- It guides the nose of a valve spool, stops the spool at rest, and shuts a stack of seals into the valve's bore.
- Datum: the block's end face; "in" is toward the valve.
- Bore of the block: 19 mm. The seal stack needs a flat face 10.85 mm in, ±0.05, which also closes the last O-ring's groove.
- A bracket plate 4 mm thick covers the end face, with a 15.3 mm hole.
- Spool: 11 mm land whose shoulder rests 6 mm in; nose 7.92 mm. It moves 3.6 mm inward, up to 50 times a minute.
- A pedal's heel pushes the nose and comes as near as 18.9 mm outside the face.
- Air pushes the seal stack outward with 283 N at 15 bar. 3,000 a year, greased.

A hard anodised nose sliding in grease wants a softer, free-cutting partner, so the bush is turned from C360 brass.

The collar is 18.95 mm across and 10.85 mm long. It fills the bore's mouth with its outer face flush, and the bracket plate traps it there, so the bush needs no thread or clip of its own. Its inner face closes the seal stack.

An 11.5 mm recess, 4.85 mm deep, takes the spool's last land, and the recess's floor is the rest stop. From there the 8 mm bore runs 22 mm, nearly three diameters of guidance against the heel's rubbing.

The outer part is 15 mm across, passes through the plate and ends 16 mm outside the face. The heel stays 2.9 mm clear when trodden. The outer rim is chamfered 0.5 mm.

The model, in build123d:

```python
"""Guide bush. Its origin is on the block's end."""

from build123d import *

BLOCK_L = 112
END = BLOCK_L / 2
PITCH = 17.5
RINGS = [(k - 2.5) * PITCH for k in range(6)]
GROOVE_W = 2.5
END_PLAY = 0.15  # at each end of the cage: room for the acetal to grow when warm
NOSE_D = 8
EDGE = 0.5
LANDS_END = 50
BUSH_D, BUSH_OUT, COLLAR_D, RECESS_D = 15, 16, 18.95, 11.5
COLLAR_T = END - RINGS[-1] - GROOVE_W / 2 - END_PLAY  # the collar shuts the cage in
UP = (Align.CENTER, Align.CENTER, Align.MIN)
DOWN = (Align.CENTER, Align.CENTER, Align.MAX)

with BuildPart() as bush:
    Cylinder(COLLAR_D / 2, COLLAR_T, align=DOWN)
    Cylinder(BUSH_D / 2, BUSH_OUT, align=UP)
    chamfer(bush.edges().sort_by(Axis.Z)[-1], EDGE)
    Hole(NOSE_D / 2)
    with Locations((0, 0, LANDS_END - END)):
        Cylinder(RECESS_D / 2, COLLAR_T, align=DOWN, mode=Mode.SUBTRACT)

result = bush.part
```
